Where a robot's wires leave the rolling axis and enter the forearm, something has to hold the 7.5 mm bundle still, so that its ±190° of twist stays behind that point and never reaches the plugs.

You can fix to a small gear case inside the forearm. Its flat face toward the hatch in the forearm's side stands upright and has two M3 threads, one 16 mm above the other; take the lower one as datum. The bundle passes 21 mm behind it and 37 mm above it, running lengthwise with its middle 3.5 mm out from that face, and will be fastened with a cable tie. Two small inline plugs, 10 and 22 mm ahead of the datum and 15 mm above it, should have something to lie on. A hatch cover closes the space 19 mm out from that face. Reckon with a 20 N pull on the tie. Yearly need: 1,500.

The tie point and the screws lie nearly in one plane, so a flat plate does it and no bend is needed. I laser-cut it from 2 mm DC01 sheet, tumble the edges so that they can't cut the wires, and zinc-plate it.

The plate has a foot, 32 mm long, which takes the two M3 screws and gives the plugs a surface to lie on. From its upper rear corner a finger 24 mm long and 10 mm wide runs back beside the bundle, and the tie goes round both. On a plain finger, only friction would keep the tie from sliding off the free end, 9 mm behind it, and that is the way the bundle pulls as it twists. So the finger's lower edge has a notch for the tie, 4 mm wide and 1.5 mm deep, with its middle 21 mm behind the datum.

The tie pulls 15 mm from the finger's root. At 20 N that makes 20 × 15 / (10 × 2² / 6) = 45 MPa, well inside what soft sheet bears. The notch leaves 8.5 mm of the width, but there the arm is at most 2 mm, which makes 7 MPa. At 2 mm thick the part takes little of the 19 mm under the hatch. Corners are rounded 2 mm, in the notch's floor 0.5 mm; its mouth is left square, to hold the tie.

The part in OpenSCAD (millimetres):

```openscad
// Cable finger, drawn in the forearm's frame: x forward, y out of the gear case's face toward the hatch, z up.
//
// The datum, the lower M3 thread's mouth, lies at (378, -33, -15).

$fn = 96;

clearance = 3.4;  // M3
finger_taps = [[378, -15], [378, 1]];  // (x, z)

// open at the finger's lower edge, z = 8; it keeps the tie from sliding off the free end
tie_notch = [[355, 6], [359, 6], [359, 9.5], [355, 9.5]];
notch_r = 0.5;

thickness = 2;
level = -31;  // the sheet's face toward the hatch
outline = [[348, 8], [372, 8], [372, -21], [404, -21], [404, 10], [372, 18], [348, 18]];
corner_r = 2;

// Rounds a polygon's outer and inner corners.
module profile(points, r) {
    offset(r = -r) offset(delta = r)
        offset(r = r) offset(delta = -r)
            polygon(points);
}

module cable_finger() {
    translate([0, level, 0])
        rotate([90, 0, 0])
            linear_extrude(thickness)
                difference() {
                    profile(outline, corner_r);
                    profile(tie_notch, notch_r);
                    for (point = finger_taps)
                        translate(point) circle(d = clearance);
                }
}

cable_finger();
```
